- Hangs a lift's gearmotor below its screw and sets the chain between them.
- Datum: screw axis at the front face of the bearing block; y across, z up.
- Block: 96 wide, from z -33 to 25, with M6 threads at y ±25, z ±15.
- Bearing ring in the block: 34.8 across, to be held in; its 26 spigot sticks out 9.
- Gearmotor, 2.3 kg, below the block: its flange lies in the same plane as the block's face. Axis at z -81, spigot 50 x 3, flange 60 square, four M5 screws from behind on a 70 circle. The shaft points forward.
- Chain: runs 23 to 34 ahead of the face and pulls 630 N, at most 940. It needs about 1.5 of adjustment each way.
- It passes through an opening 82 wide.
- 200 a year.

Block and gearbox flange share a plane, so a flat plate joins them: 8 mm S355, 72 x 143 mm, cut by laser. Only the gearbox's 50 mm seat is bored on the mill, as it must centre the motor. The four M5 holes are tapped there too, with ten turns each.

The chain tries to draw the two shafts together, about 24 mm ahead of the plate's middle. At 940 N that is 23 N m. Between block and flange the plate is whole, 72 mm wide, and sees 30 MPa.

The M6 screws pass through upright slots 6.6 mm wide that allow 1.5 mm either way, so the whole motor slides to tension the chain.

A 30 mm hole round the screw clears the ring's spigot by 2 mm, enough for that slide, yet still covers the edge of the ring and keeps it in. Zinc plating protects the plate.

The model, in FreeCAD:

```python
"""Motor hanger. About the screw's axis; the slots tension the chain.

Here x runs across and y up. z runs back from the plate's front face; the block's face is at z = 8.
"""

import FreeCAD as App
import Part
from FreeCAD import Vector
from math import cos, radians, sin

SIDES = (-1, 1)
ENDS = (-1, 1)
CORNERS = [(end, side) for end in ENDS for side in SIDES]
CLEARANCE = {3: 3.4, 4: 4.5, 5: 5.5, 6: 6.6, 8: 9}
SPIGOT_D = 50
GEAR_PCD = 70
GEAR_HOLES = [(a * GEAR_PCD / 2 * cos(radians(45)), b * GEAR_PCD / 2 * sin(radians(45))) for a, b in CORNERS]
CHAIN_PITCH = 9.525
TEETH = 15
CHAIN_LINKS = 32
CHAIN_CENTRES = (CHAIN_LINKS - TEETH) / 2 * CHAIN_PITCH
HANGER_T, HANGER_Y, HANGER_BELOW, HANGER_ABOVE, HANGER_HOLE_D = 8, 36, 35, 27, 30
HANGER_SCREWS = [(a * 25, b * 15) for a, b in CORNERS]  # hexagon heads, for a spanner behind the chain


def span(x0, x1, y0, y1, radius, height):
    """A plate by its edges, with rounded corners."""
    box = Part.makeBox(x1 - x0, y1 - y0, height, Vector(x0, y0, 0))
    return box.makeFillet(radius, [e for e in box.Edges if e.BoundBox.ZLength > height / 2])


def hole(x, y, d):
    return Part.makeCylinder(d / 2, HANGER_T, Vector(x, y, 0))


def slot(x, y, length, d):
    """A slot along y; length is between the centres of its ends."""
    r, h = d / 2, length / 2
    right_low, right_high = Vector(x + r, y - h, 0), Vector(x + r, y + h, 0)
    left_high, left_low = Vector(x - r, y + h, 0), Vector(x - r, y - h, 0)
    outline = Part.Wire([
        Part.LineSegment(right_low, right_high).toShape(),
        Part.Arc(right_high, Vector(x, y + h + r, 0), left_high).toShape(),
        Part.LineSegment(left_high, left_low).toShape(),
        Part.Arc(left_low, Vector(x, y - h - r, 0), right_low).toShape(),
    ])
    return Part.Face(outline).extrude(Vector(0, 0, HANGER_T))


hanger = span(-HANGER_Y, HANGER_Y, -CHAIN_CENTRES - HANGER_BELOW, HANGER_ABOVE, 6, HANGER_T)
cuts = [hole(0, 0, HANGER_HOLE_D)]
cuts += [slot(x, y, 3, CLEARANCE[6]) for x, y in HANGER_SCREWS]
cuts.append(hole(0, -CHAIN_CENTRES, SPIGOT_D))
cuts += [hole(x, y - CHAIN_CENTRES, 5) for x, y in GEAR_HOLES]

result = hanger.cut(cuts)
Part.show(result)
```
